- Leads a bundle of fine wires, about 10 mm thick, through the middle of a robot's hollow roll-axis drive and keeps it off the fast shaft.
- Datum: the front face of the drive's output; positions in mm along the axis, forward positive.
- Output: turns slowly with the wires. Its bore is 13.92 mm from -22 to 0, with a flat inner face at -22.
- Fast shaft and hub: 16 mm bore from -86.5 to -22.5, turning at about 3,200 rpm.
- A push-on ring for a 14 mm shaft, 0.4 thick, can sit against the front face.
- The wires are pulled through with bare contacts and twist by up to 185° each way in service.
- 1,000 a year.

The wires must never touch a bore that turns at 3,200 rpm. The tube is therefore fixed in the slow output and reaches back through the whole shaft, to -92, which is 5.5 mm beyond its end.

Acetal slides well against wire insulation and does no harm if it ever brushes the steel. The tube is cut from stock and turned to a step. The rear part is 15 mm across, which leaves 0.5 mm to the shaft all round. The front part is 14 mm and presses into the output with 0.08 mm of interference. That strains the plastic by about 0.6%, or roughly 16 MPa.

The step stops against the output's inner face at -22. The front end stands 4 mm proud, so the push-on ring can lock it. The 12 mm bore is chamfered at both mouths, where the wires would otherwise rub.

The model, in build123d:

```python
"""Cable tube."""

from collections import namedtuple
from build123d import *

LEAD_IN = 0.5
Turned = namedtuple("Turned", "outside inside")
CABLE_TUBE = Turned([(15, -92, -22), (14, -22, 4)], [(12, -92, 4)])


def half_section(points):
    return Face(Wire.make_polygon([(r, 0, z) for r, z in points]))


def spin(points, mode=Mode.ADD):
    """Revolves a half section (r, z) about z."""
    revolve(half_section(points), Axis.Z, mode=mode)


def stepped(steps, inside=False):
    """The profile (r, z) of turned steps, with a lead-in on each outward edge."""
    s, points = -1 if inside else 1, []
    for k, (d, z0, z1) in enumerate(steps):
        c = min(LEAD_IN if d > 23 else 0.3, (z1 - z0) / 4)
        first, last = (not 0 <= n < len(steps) or s * steps[n][0] < s * d for n in (k - 1, k + 1))
        points += [(d / 2 - s * c, z0), (d / 2, z0 + c)] if first else [(d / 2, z0)]
        points += [(d / 2, z1 - c), (d / 2 - s * c, z1)] if last else [(d / 2, z1)]
    return points


def profiles(piece):
    """Outside and inside profile of a turned piece, both with z rising; a blind bore ends square."""
    outer, inner = stepped(piece.outside), stepped(piece.inside, True)
    low, high = outer[0][1], outer[-1][1]
    if not inner:
        return outer, [(0, low), (0, high)]
    if inner[0][1] > low:
        inner[:2] = [(0, low), (0, inner[0][1]), (inner[1][0], inner[0][1])]
    if inner[-1][1] < high:
        inner[-2:] = [(inner[-2][0], inner[-1][1]), (0, inner[-1][1]), (0, high)]
    return outer, inner


def turn(piece):
    outer, inner = profiles(piece)
    spin(outer + inner[::-1])


with BuildPart() as tube:
    turn(CABLE_TUBE)

result = tube.part
```
